The hinge side of a small gate on a lifting platform. Heights count from the path; the walking surface is at 618.5 mm.
- Two spring hinges, centred at 850 and 1,635, each with two M5 screws 64 mm apart vertically. They lie on the face toward the platform.
- The fixed post beside it is 30 mm square, and the hinges set a gap of 5 mm and level faces.
- The gate's frame tube, 30 mm, meets the stile at 690 and 1,715; a 20 mm middle rail meets it at 1,170.
- The gate swings inward over the floor, past screw heads and litter.
- It must bear a 500 N push on the middle rail without lasting bend.
- Wet air; hands and sleeves brush past.
- 200 a year.

Hinge leaves want a flat face, level with the post's, so I take the same outside size: square tube, 30 x 30 x 2, in S355, sawn and drilled.

- It runs from 665 to 1,740 mm. That leaves 46 mm above the floor for the swing, and 25 mm beyond each frame tube's axis, so the 30 mm tubes can be welded all round.
- The open top takes a plastic insert; the open foot drains.
- Four 7 mm holes in the inward face hold M5 rivet nuts. The wall is too thin for a useful thread, and a fitter can't reach a nut inside.
- A push on the middle rail bends it between the hinges: 500 x 320 x 465 / 785 = 95 N m on 1,855 mm³, or 51 MPa.
- It is zinc-plated, since paint would soon wear off where people pass.

The part in build123d (millimetres):

```python
"""Gate stile."""

from functools import cache
from build123d import *

RIVET_NUT = (7, 12)
RAIL_Z = (1170, 1715)
GATE_POST = (30, 30, 2)
GATE_TOP = RAIL_Z[1] + 25
STILE_BOTTOM = 665
HINGE_Z = (850, RAIL_Z[1] - 80)
HINGE_SCREW_Z = (-32, 32)
CUT = Mode.SUBTRACT
X = Vector(1, 0, 0)
Z = Vector(0, 0, 1)


def both(half):
    return (-half, half)


def circles(centres, diameter):
    with BuildSketch() as sketch:
        with Locations(*centres):
            Circle(diameter / 2)
    return sketch.sketch


def box_radius(wall):
    return 1.6 * wall


def box_section(width, height, wall):
    """EN 10219 hollow section."""
    with BuildSketch() as sketch:
        RectangleRounded(width, height, box_radius(wall))
        RectangleRounded(width - 2 * wall, height - 2 * wall, box_radius(wall) - wall, mode=CUT)
    return sketch.sketch


def across_axis(axis):
    return Plane.YZ if axis.X else Plane.XZ if axis.Y else Plane.XY


def pad(axis, sketch, span, mode=Mode.ADD):
    """Extrudes a sketch between two stations of an axis. Its coordinates are (y, z) along X, (x, z) along Y, (x, y) along Z."""
    extrude(Pos(axis * min(span)) * (across_axis(axis) * sketch), abs(span[1] - span[0]), dir=axis, mode=mode)


def holes(axis, centres, diameter, span=both(2500)):
    pad(axis, circles(centres, diameter), span, CUT)


def gate_upright(bottom):
    with BuildPart() as upright:
        pad(Z, box_section(*GATE_POST), (bottom, GATE_TOP))
        holes(X, [(0, z + screw) for z in HINGE_Z for screw in HINGE_SCREW_Z], RIVET_NUT[0], (-GATE_POST[0], 0))
    return upright.part


@cache
def make_gate_stile():
    return gate_upright(STILE_BOTTOM)


result = make_gate_stile()
```
